Inside each flank of a toy car's rear box, a liner must double the 1.5 mm cover sheet to the 3 mm that all shared slots expect. Distances run rearward from an upright hoop, heights from the deck. Slots: deck 7.5 to 25.5 and 53.5 to 73.5 mm; hoop, 22 to 32 mm high. Tabs 3 mm thick come from a fender (9.5 to 45.5 mm, 21 mm up), a shelf (from 59.5 mm to the rear, 27 mm up) and two formers (at 3 and 53.5 mm, 37 to 45 mm up). The formers also sit on the liner's top edge, 48.5 mm up, as the cover bends inward from 49.5 mm. A 3 mm tail panel, leaning back 10 degrees, lifts out upward; its rear face is at 79.7 mm, 40.5 mm up. A 3 mm top strip lies 68 mm up, with a slot from 62.4 to 79.6 mm, and both liners together must hold it against a pull of about 12 N. Yearly need: 2,000.

The cover gives 1.5 mm of the wall, so the liner is the other 1.5 mm: plywood, laser-cut, with slots and tabs where the neighbours want them.

At the rear, a post rises to 68 mm and carries the top strip. A leaning slot in it guides the tail panel with 0.4 mm of play, so a child can lift it out.

The post's tip goes through the strip. Two slits free a tongue there, 3 mm wide and rooted 53 mm up, with the face grain along it. Its barb stands 0.3 mm over the strip, and its underside slopes, so a straight pull frees it. The pull first shifts the strip forward by its 0.1 mm of play, which leaves the barb 0.2 mm. At 10 GPa, bending the tongue 0.2 mm at 18.6 mm takes about 3 N. With the slope, and friction there and at the rear end of the strip's slot, the two liners together hold about 12 N at a friction of 0.4, but only 8.5 N at 0.25, which dry plywood can have too, and that is too little. The tongue must become 3.5 mm wide (LATCH_W). This makes it (3.5 / 3)³ = 1.59 times as stiff, for 13.5 N at 0.25 and 18.5 N at 0.4, which is still to be tested. The strain is then 1.5 x 0.2 x 3.5 / 18.6² = 0.3%.

Two slits in the rear deck tab make it springy too.

The model, in CadQuery:

```python
"""Rear side. The tip of its post has a spring tongue with a sloped barb; those of both sides together are to hold the top strip with about 12 N.

In the code y runs forward, with the hoop's rear face at y = 19.5, and h runs up from the deck.
The solid lies flat: its x runs forward from the tail edge, 83.5 mm behind the hoop, and its y is the height.
"""

import math
import cadquery as cq

T = 3  # sheets sanded to +-0.1; slots are cut to the thickness measured on each batch
SKIN = 1.5
GRIP = 0.08  # a mortise is this much shorter than its tab
BARB = 0.3
SLIDE_PLAY = 0.4  # of the tail panel in its leaning slot
LEAD_IN = 0.6
SLIT_W, SLIT_EYE = 0.7, 1.4  # the slits that make a tab springy
SHOULDER_R = 13.5
REAR_FENDER_H = 21
REAR_FENDER_TAB = (-26, 10)
HOOP_Y = 19.5
LATCH_W, LATCH_L = 3, 18  # the post's barbed tongue: its width, and its length up to the strip's top
TAIL_Y, POST_Y = -64, -38
COVER_H, COVER_Y = 63, POST_Y + 1  # its top, and the top's rear edge
FLANK_H = COVER_H - SHOULDER_R - 1  # just under the shoulder
COVER_FORMER_Y = (COVER_Y, HOOP_Y - 2 * T)
COVER_FORMER_TAB = (37, 45)
SIDE_PIN, SIDE_TABS = (22, 32), [(-54, -34), (-6, 12)]
SIDE_SLITS = [[(-37, 11), (-47, 0), (-47, -T)], [(-30, 9), (-40, 0), (-40, -T)]]
SHELF_H, SHELF_EAR = 27, -40
STRIP_H = 68
POST_TIP = (-60, -43)
STRIP_PLAY = 0.1  # round the posts' tips
CATCH_ROOT = STRIP_H + T - LATCH_L
PANEL_FOOT, PANEL_LEAN, FINGER_H = (-60.2, 40.5), math.radians(10), 49  # where the tail panel's rear face stands in the posts


def outline(corners):
    return cq.Workplane("XY").polyline(corners).close().extrude(SKIN)


def panel(us, vs):
    return (
        cq.Workplane("XY")
        .moveTo(us[0], vs[0])
        .rect(us[1] - us[0], vs[1] - vs[0], centered=False)
        .extrude(SKIN)
    )


def layer(start, thick=T):
    return (start, start + thick)


def tight(span):
    return (span[0] + GRIP / 2, span[1] - GRIP / 2)


def tab_corners(span, root, length):
    tip, lead = root + length, math.copysign(LEAD_IN, length)
    return [(span[0], root), (span[0], tip - lead), (span[0] + LEAD_IN, tip), (span[1] - LEAD_IN, tip), (span[1], tip - lead), (span[1], root)]


def slit(a, b):
    du, dv = b[0] - a[0], b[1] - a[1]
    return (
        cq.Workplane("XY")
        .center((a[0] + b[0]) / 2, (a[1] + b[1]) / 2)
        .slot2D(math.hypot(du, dv) + SLIT_W, SLIT_W, math.degrees(math.atan2(dv, du)))
        .extrude(SKIN)
    )


def panel_y(h, ahead):
    """y of the tail panel's rear face at height h, or of a plane so far ahead of it."""
    return PANEL_FOOT[0] - (h - PANEL_FOOT[1]) * math.tan(PANEL_LEAN) + ahead / math.cos(PANEL_LEAN)


def flank():
    """A side of the rear box with its post, (y, h): the rear cover runs on down as its outer ply."""
    foot_y, foot_h = PANEL_FOOT
    inner_foot = (foot_y + T * math.cos(PANEL_LEAN), foot_h + T * math.sin(PANEL_LEAN))
    body = outline([
        (TAIL_Y, 0), (HOOP_Y, 0), (HOOP_Y, FLANK_H), (POST_Y, FLANK_H), (POST_Y, STRIP_H), (panel_y(STRIP_H, T), STRIP_H),
        inner_foot, (foot_y - SLIDE_PLAY, foot_h), (panel_y(FINGER_H, -SLIDE_PLAY), FINGER_H), (TAIL_Y, FINGER_H),
    ])
    finger_top = cq.selectors.BoxSelector((TAIL_Y - 1, FINGER_H - 1, -1), (TAIL_Y + 3, FINGER_H + 1, SKIN + 1))
    body = body.edges("|Z").edges(finger_top).fillet(0.8)
    post_tip = (
        panel(POST_TIP, (STRIP_H, STRIP_H + 2 * T))
        .edges("|Z and >X and >Y").fillet(2)
        .edges("|Z and <X and >Y").fillet(2.8)
    )
    body = body.union(post_tip)
    for us in SIDE_TABS:
        body = body.union(outline(tab_corners(us, 0, -T)))
    body = body.union(outline([c[::-1] for c in tab_corners(SIDE_PIN, HOOP_Y, T)]))
    for path in SIDE_SLITS:
        for a, b in zip(path, path[1:]):
            body = body.cut(slit(a, b))
        body = body.cut(cq.Workplane("XY").center(*path[0]).circle(SLIT_EYE / 2).extrude(SKIN))
    body = body.cut(panel((TAIL_Y, SHELF_EAR), layer(SHELF_H)))
    return body.cut(panel(tight(REAR_FENDER_TAB), layer(REAR_FENDER_H)))


front, strip_top = POST_TIP[1], STRIP_H + T
crest = front + STRIP_PLAY + BARB
side = flank().union(
    outline([(front, strip_top), (crest, strip_top + 0.6), (front - 1, strip_top + 2.6), (front - 1, strip_top)])
)
for y, top in ((front - LATCH_W - SLIT_W / 2, strip_top + T), (front + SLIT_W / 2, STRIP_H)):
    side = side.cut(slit((y, CATCH_ROOT), (y, top)))
for y in COVER_FORMER_Y:
    side = side.cut(panel(layer(y), tight(COVER_FORMER_TAB)))

result = side.translate((-TAIL_Y, 0, 0))
```
